- Closes the trim pocket in the belly of a small underwater drone and holds its trim plates still. Opened on site with a hand tool.
- Datum: the belly's lowest line, a cylinder of radius 44 mm, and the pocket's middle.
- Two stacks of plates end 8.9 mm below the belly and must be pressed into the pocket. Together they cover 110 x 26.4 mm, tapering to 7 mm wide at the ends. Their height scatters by a few tenths.
- An M3 thread lies 41 mm either side of the middle, starting 4.4 mm above the belly line. A 3.4 mm hole through each stack leads to it.
- Drain slots, 5.6 x 3 mm, lie 58.5 mm either side of the middle. The cover hides them, but water must still get out.
- At most 15 mm may stand below the belly.
- Fresh and sea water, sunlight, scraping on concrete. 2,000 a year.

The cover must press on two stacks whose height varies, and let water out. So it touches the stacks and not the belly: its rim follows the belly at a radius of 44.4 mm, and the 0.4 mm gap takes up the scatter and drains the slots. But the hollow reaches 11 mm below that gap, and with a closed floor it would keep about 10 ml of water when the drone is lifted out level. So the floor has two 4 mm drain holes, midway between the screws and 5 mm to either side of the centre line, one on each side of the rib.

It is moulded in ASA, which stands sunlight, as a smooth shell of about 126 x 37 mm with a 1.6 mm wall. It stands 13 mm below the belly, so there is little to catch on concrete.

Inside, a 9.4 mm boss at each screw and a 1 mm rib between them end in one plane, 8.9 mm below the belly, and bear on the top plates. The screw heads sit in recesses of 6.2 mm diameter and 2.5 mm depth, where scraping can't reach them. Under each head 1.6 mm of plastic remains, backed directly by the stack, so tightening compresses the boss and doesn't bend the shell.

The part in build123d (millimetres):

```python
"""Trim cover, drawn upside down: z runs down from the hull's axis, so the belly's lowest line is at z = 44. The pocket's middle is at x = 181."""

import math
from build123d import *

AXIS_Z = 57
HULL_R = 44
DRAFT = 0.6
ROOF = 48
TRIM_X, TRIM_SCREWS = 181, (140, 222)
TRIM = [(39, 128, 37), (44, 126.6, 36.5), (49, 124, 35), (54.5, 116, 28), (AXIS_Z, 104, 19)]  # depth, length, width
TRIM_WALL, TRIM_GAP = 1.6, 0.4  # the gap at the cover's rim takes up the scatter of the stacks
TRIM_INSIDE = [(39, 124.8, 33.8), (44, 123.4, 33.3), (48.7, 121, 31.8), (53.4, 114, 25.8), (AXIS_Z - TRIM_WALL, 103, 18)]
TRIM_DRAIN_D, TRIM_DRAIN_Y = 4, (-5, 5)  # holes that drain the floor on both sides of the rib
POCKET_Z = 39.6
PLATE_T = 1.9
PLATE_HOLE = 3.4
LAYERS = 7
TRIM_SEAT = POCKET_Z + LAYERS * PLATE_T


def turned(*profile):
    """A profile of (radius, z), revolved."""
    with BuildPart() as body:
        with BuildSketch(Plane.XZ):
            Polygon(*profile, align=None)
        revolve(axis=Axis.Z)
    return body.part


def pin(x, y, d, z0, z1, draft=DRAFT, turn=-110):
    """A drafted round that is d across at z0 and grows toward z1."""
    return Pos(x, y) * Rot(Z=turn) * turned((0, z0), (d / 2, z0), (d / 2 + abs(z1 - z0) * math.tan(math.radians(draft)), z1), (0, z1))


def rib(x, y, length, width, z0, z1=ROOF, angle=0, draft=DRAFT):
    """A drafted block that has its size at z0 and grows toward z1."""
    with BuildPart() as body:
        with BuildSketch(Plane((x, y, z0))):
            Rectangle(length, width, rotation=angle)
        extrude(amount=z1 - z0, taper=-draft)
    return body.part


def along(y=0, z=0, x=0, turn=0):
    """The place of a round piece whose axis runs aft."""
    return Pos(x, y, z) * Plane.YZ.location * Rot(Z=turn)


def rod(d, x0, x1, y=0, z=0):
    return along(y, z) * pin(0, 0, d, x0, x1, 0)


def blister(rows):
    with BuildPart() as body:
        for z, length, width in rows:
            with BuildSketch(Plane((TRIM_X, 0, z))):
                Ellipse(length / 2, width / 2)
        loft()
    return body.part


def trim_body():
    with BuildPart() as body:
        add(blister(TRIM))
        add([pin(x, 0, 6.2, TRIM_SEAT + TRIM_WALL, AXIS_Z + 1, 1) for x in TRIM_SCREWS], mode=Mode.SUBTRACT)
        add([pin(TRIM_X, y, TRIM_DRAIN_D, AXIS_Z - TRIM_WALL - 1, AXIS_Z + 1) for y in TRIM_DRAIN_Y], mode=Mode.SUBTRACT)
    return body.part


def trim_hollow():
    """The cover's hidden side: two bosses and a rib press the stacks into the belly's pocket."""
    with BuildPart() as body:
        add(blister(TRIM_INSIDE))
        add([*(pin(x, 0, 9.4, TRIM_SEAT, AXIS_Z, 1.5) for x in TRIM_SCREWS), rib(TRIM_X, 0, TRIM_SCREWS[1] - TRIM_SCREWS[0], 1, TRIM_SEAT, AXIS_Z)], mode=Mode.SUBTRACT)
        add(rod(2 * (HULL_R + TRIM_GAP), TRIM_X - 100, TRIM_X + 100))
        add([pin(x, 0, PLATE_HOLE, TRIM_SEAT + TRIM_WALL, TRIM_SEAT - 1) for x in TRIM_SCREWS])
    return body.part


with BuildPart() as body:
    add(trim_body())
    add(trim_hollow(), mode=Mode.SUBTRACT)

result = body.part
```
